Three chokes of a solar inverter lose about 62 W together, too much for its sealed housing. This part holds them outside, on the housing's back, and sheds their heat without a fan. Datum: middle of the face on the housing; x across, y up, depth toward the wall, in mm.

- Wound chokes, 69 in diameter and 68 high, about 1.2 kg each, at y -84, 0 and 84, axes along the depth. They are potted in heat-conducting silicone, poured with the open side up.
- Live windings stay 4.5 from the housing and 3 from the side walls.
- Under each choke lies a plastic cradle, 73.2 across and 2 thick, with a 9 mm eye to centre it.
- Housing: 4.5 holes at (±30.8,±114.8) and (±43.5,±42), screws from inside; round them a slot-shaped rubber seal, 107 x 275 outside. The screws also earth this part.
- Wall at depth 87. Neighbours at x -59, and beyond depth 49 at x -47.
- Rain, 40 °C, IP65.
- 20,000 a year.

This is a pot, a heat sink and a lid in one, so I die-cast it in A380; the volume pays for the die. Powder coat protects it outdoors; the threads stay free of it, as the screws earth the box through them.

The trough is a slot shape that follows the three round chokes, so little potting is wasted. It is 75 mm wide at the floor, which leaves 3 mm beside the windings, and 4.5 + 68 + 2 = 74.5 mm deep. Three pins, 8 mm across and 2 high, centre the cradles.

Seven fins on the back run upright, so warm air can rise between them. They are only 7 mm high, as the wall stands close: they end at depth 84. Whether this sheds 62 W in still air is to be tested.

The flange is 112 x 280 mm and covers the seal, and its face is milled flat. The M4 threads sit in bosses that reach to depth 13. The holes end at 10.9, so they stay blind and let no water in.

The part in CadQuery (millimetres):

```python
"""Output choke box. Z points toward the housing, so a depth is a negative z."""

from math import atan2, cos, degrees, hypot, radians, tan
import cadquery as cq

WALL, DRAFT, BOSS_DRAFT, ROOT_R = 2.5, 1.5, 3, 1  # die castings
THREAD_PITCH = {3: 0.5, 4: 0.7, 5: 0.8}
LIVE_GAP = 4.5  # through air to earthed metal in the sealed room, for 1100 V
BOX_THREAD = (4, 8.5)
ROW_Y, ROW_PITCH = 48, 84  # the chokes' middle, from the inverter's own middle, and their pitch; only the pitch shapes this part
OUTPUT_CORE_H = 50
WINDING_BUILD = 9
CRADLE_T = 2
CRADLE_PIN_D = 8
TROUGH_W = 75
BOX_FLANGE_W, BOX_FLANGE_T, BOX_SCREW_R, BOX_BOSS_D, BOX_BOSS_H = 112, 3, 43.5, 9.5, 13
BOX_FINS, BOX_FIN_PITCH, BOX_FIN_T, BOX_DEPTH = 7, 10, 3, 84
ROWS = [ROW_Y + k * ROW_PITCH for k in (1, 0, -1)]
OUTPUT_CHOKES = (len(ROWS), OUTPUT_CORE_H)


def drafted(width, length, z0, z1, slope):
    """A slot-shaped block along Y from z0 to z1, narrowing by the slope on its way."""
    r0, straight = width / 2, length - width
    r1 = r0 - abs(z1 - z0) * tan(radians(slope))
    plane = cq.Workplane("XZ", origin=(0, straight / 2, 0))
    middle = plane.polyline([(-r0, z0), (r0, z0), (r1, z1), (-r1, z1)]).close().extrude(straight)
    end = (
        cq.Workplane("XZ", origin=(0, straight / 2, 0))
        .polyline([(0, z0), (r0, z0), (r1, z1), (0, z1)])
        .close()
        .revolve(180, (0, 0, 0), (0, 1, 0))
    )
    return middle.union(end).union(end.rotate((0, 0, 0), (0, 0, 1), 180))


def turned(*profile):
    """A body of revolution about Z through the corners (radius, z)."""
    return cq.Workplane("XZ").polyline(profile).close().revolve(360, (0, 0, 0), (0, 1, 0))


def post(d, z0, z1, slope=0):
    """A round pin or bore from z0 to z1."""
    return turned((0, z0), (d / 2, z0), (d / 2 - abs(z1 - z0) * tan(radians(slope)), z1), (0, z1))


def blind_hole(d, depth, drill_d, drilled):
    """A tapped or reamed hole down from z = 0, with the drill's run-out and point."""
    core = drill_d / 2
    return turned((0, 0), (d / 2, 0), (d / 2, -depth), (core, -depth), (core, -drilled), (0, -drilled - core / tan(radians(59))))


def tapped(d, depth):
    return blind_hole(d, depth, d - THREAD_PITCH[d], depth + 2 * THREAD_PITCH[d])


def box_line(chokes, width):
    """The width and length of the slot-shaped outline round a row of chokes."""
    return width, (chokes - 1) * ROW_PITCH + width


def box_screws(chokes):
    slant, end = BOX_SCREW_R * cos(radians(45)), (chokes - 1) * ROW_PITCH / 2
    return ([(i * slant, j * (end + slant)) for i in (-1, 1) for j in (-1, 1)]
            + [(i * BOX_SCREW_R, (k + 0.5) * ROW_PITCH - end) for i in (-1, 1) for k in range(chokes - 1)])


def winding_depth(core_h):
    """How far a choke's middle lies below its box's flange."""
    return LIVE_GAP + WINDING_BUILD + core_h / 2


def trough_depth(core_h):
    return winding_depth(core_h) + core_h / 2 + WINDING_BUILD + CRADLE_T


def trough(chokes, core_h, grow=0):
    body = drafted(*box_line(chokes, TROUGH_W + 2 * grow), -trough_depth(core_h) - grow, 0, -DRAFT)
    return body.faces("<Z").edges().fillet(ROOT_R + grow)


def trough_room(chokes, core_h):
    """The trough's hollow, which spares a pin for each cradle."""
    floor = -trough_depth(core_h)
    room = trough(chokes, core_h)
    pin = post(CRADLE_PIN_D, floor, floor + CRADLE_T, BOSS_DRAFT)
    for k in range(chokes):
        room = room.cut(pin.translate((0, (k - (chokes - 1) / 2) * ROW_PITCH, 0)))
    return room.faces("<Z").edges(cq.selectors.RadiusNthSelector(0)).fillet(ROOT_R / 2)


def choke_box(chokes, core_h):
    """A finned trough for potted chokes, its flange's finished face on z = 0."""
    back, flat_r, end = trough_depth(core_h) + WALL, TROUGH_W / 2 - 4, (chokes - 1) * ROW_PITCH / 2
    box = drafted(*box_line(chokes, BOX_FLANGE_W), -BOX_FLANGE_T, 0, -DRAFT).union(trough(chokes, core_h, WALL))

    # screw lugs, each pointing out from the trough
    lug = (
        drafted(BOX_BOSS_D, 2 * BOX_BOSS_D, -BOX_FLANGE_T, -BOX_BOSS_H, BOSS_DRAFT)
        .faces("<Z").edges().fillet(ROOT_R)
        .translate((0, -BOX_BOSS_D / 2, 0))
    )
    for x, y in box_screws(chokes):
        angle = degrees(atan2(y - max(-end, min(y, end)), x))
        box = box.union(lug.rotate((0, 0, 0), (0, 0, 1), angle - 90).translate((x, y, 0)))

    # roots of the lugs on the trough's wall, then of both on the flange
    wall_r = TROUGH_W / 2 + WALL + back * tan(radians(DRAFT))

    def on_wall(edge):
        c = edge.Center()
        return -BOX_BOSS_H - 0.1 < c.z < -BOX_FLANGE_T - 1 and hypot(c.x, max(abs(c.y) - end, 0)) < wall_r

    box = box.edges().filter(on_wall).fillet(2 * ROOT_R)
    flange = box.faces("|Z").faces(">Z[-2]").val()
    box = box.newObject(flange.innerWires()[0].Edges()).fillet(1.5)

    # cooling fins
    for k in range(BOX_FINS):
        x = (k - (BOX_FINS - 1) / 2) * BOX_FIN_PITCH
        reach = end + (flat_r ** 2 - (abs(x) + BOX_FIN_T / 2) ** 2) ** 0.5
        box = box.union(drafted(BOX_FIN_T, 2 * reach, -back, -BOX_DEPTH, DRAFT).translate((x, 0, 0)))
    floor = box.faces("|Z").faces(">Z[1]").val()
    box = box.newObject([edge for root in floor.innerWires() for edge in root.Edges()]).fillet(ROOT_R)

    box = box.cut(trough_room(chokes, core_h))
    thread = tapped(*BOX_THREAD)
    for x, y in box_screws(chokes):
        box = box.cut(thread.translate((x, y, 0)))
    return box


result = choke_box(*OUTPUT_CHOKES)
```
